Behind a gait trainer sits a box with its battery and switchgear. You design the hood that closes it at the front, top and sides. The chassis already forms the back and the floor.

Datum: the back face of the chassis's rear wall, and the floor's underside. The chassis is 252.2 mm wide over two side lips. Each lip has M3 threads 15 mm from the back face, at heights of 40 and 200 mm. The rear wall is 239 mm high. The tallest unit reaches 225 mm, and the battery comes 123 mm forward.

The toe of a wearer's footplate can swing to 135 mm from the back face, so stay inside that. The units give off heat, including a 50 W braking resistor used in bursts, and there is no fan. The hood must lift off upward for service and will be handled with bare hands. Five a year.

Three closed sides and a top from one sheet, with an open back and bottom: that is a folded hood, and it lifts straight up off the chassis. At five a year, laser cutting and bending need no tools of their own.

I use 1.9 mm 5052, which takes a 2 mm inner bend radius. The hood is 256 mm wide, so its sides lie against the lips, and 130 mm deep, 5 mm short of the toe's reach. Its top lies at 242 mm, and it ends 1 mm above the floor line.

The flanges stop 5.9 mm short of each corner, so the bends do not run into one another and nothing needs welding. Two 3.4 mm holes in each side meet the M3 threads.

Eight slots in each side, 56 × 4 mm, sit high up where the warm air gathers. The sheet is stiff enough to be deburred in a vibratory trough, which makes every edge safe for hands.

The model, in build123d:

```python
"""Box cover. The front lies on z = 0, y runs up."""

from build123d import *

SIDES = (-1, 1)  # the hood's two side walls
CLEAR = {3: 3.4, 4: 4.5, 5: 5.5, 6: 6.6, 8: 9, 10: 11}
BOX_W = 256
BOX_D = 130
BOX_H = 242
BOX_T = 1.9
BOX_R = 2
BOX_BEND = BOX_T + BOX_R
BOX_SCREW_IN = 15
BOX_SCREW_Z = (40, 200)
UP = (Align.CENTER, Align.CENTER, Align.MIN)
DOWN = (Align.CENTER, Align.CENTER, Align.MAX)
X, Y, Z = Vector(1, 0, 0), Vector(0, 1, 0), Vector(0, 0, 1)


def facing(point, way, along=None):
    """A place on a face whose z points out of the work."""
    return Location(Plane(origin=point, x_dir=along or (Z if abs(Vector(way).X) > 0.9 else X), z_dir=way))


def drilled(d, depth):
    Cylinder(d / 2, depth, align=DOWN, mode=Mode.SUBTRACT)


def bent(legs, t, start=(0, 0), heading=0):
    """Edge view of a strip t thick. Legs are straight lengths and (inner radius, angle); its underside begins at start."""
    here = Vector(*start)
    left = lambda a: Y.rotate(Axis.Z, a)
    with BuildSketch() as edge:
        with BuildLine():
            Line(here, here + left(heading) * t)
            for leg in legs:
                if isinstance(leg, tuple):
                    radius, angle = leg
                    reach = radius + t if angle > 0 else -radius
                    centre = here + left(heading) * reach
                    for r in (reach, reach - t):
                        ThreePointArc(*[centre - left(heading + angle * k / 2) * r for k in range(3)])
                    heading += angle
                    here = centre - left(heading) * reach
                else:
                    step = left(heading - 90) * leg
                    for lift in (0, t):
                        Line(here + left(heading) * lift, here + step + left(heading) * lift)
                    here += step
            Line(here, here + left(heading) * t)
        make_face()
    return edge.sketch


def flange(point, outward, width, depth):
    """A flange that is bent up from the edge of a panel on z = 0."""
    return extrude(Plane(origin=point, x_dir=outward, z_dir=outward.cross(Z)) * bent([2, (BOX_R, 90), depth - BOX_BEND], BOX_T), amount=width / 2, both=True)


inset, low = BOX_BEND + 2, 1
with BuildPart() as cover:
    with Locations((0, (low + BOX_H - inset) / 2, 0)):
        Box(BOX_W - 2 * inset, BOX_H - inset - low, BOX_T, align=UP)
    flange((0, BOX_H - inset, 0), Y, BOX_W - 2 * inset, BOX_D)
    for s in SIDES:
        flange((s * (BOX_W / 2 - inset), (low + BOX_H - inset) / 2, 0), s * X, BOX_H - inset - low, BOX_D)
        with Locations(*[facing((s * BOX_W / 2, y, BOX_D - BOX_SCREW_IN), s * X) for y in BOX_SCREW_Z]):
            drilled(CLEAR[3], BOX_T)
        with BuildSketch(facing((s * BOX_W / 2, BOX_H - 72, BOX_D / 2), s * X)), GridLocations(0, 10, 1, 8):  # vents
            SlotOverall(56, 4)
        extrude(amount=-BOX_T, mode=Mode.SUBTRACT)

result = cover.part
```
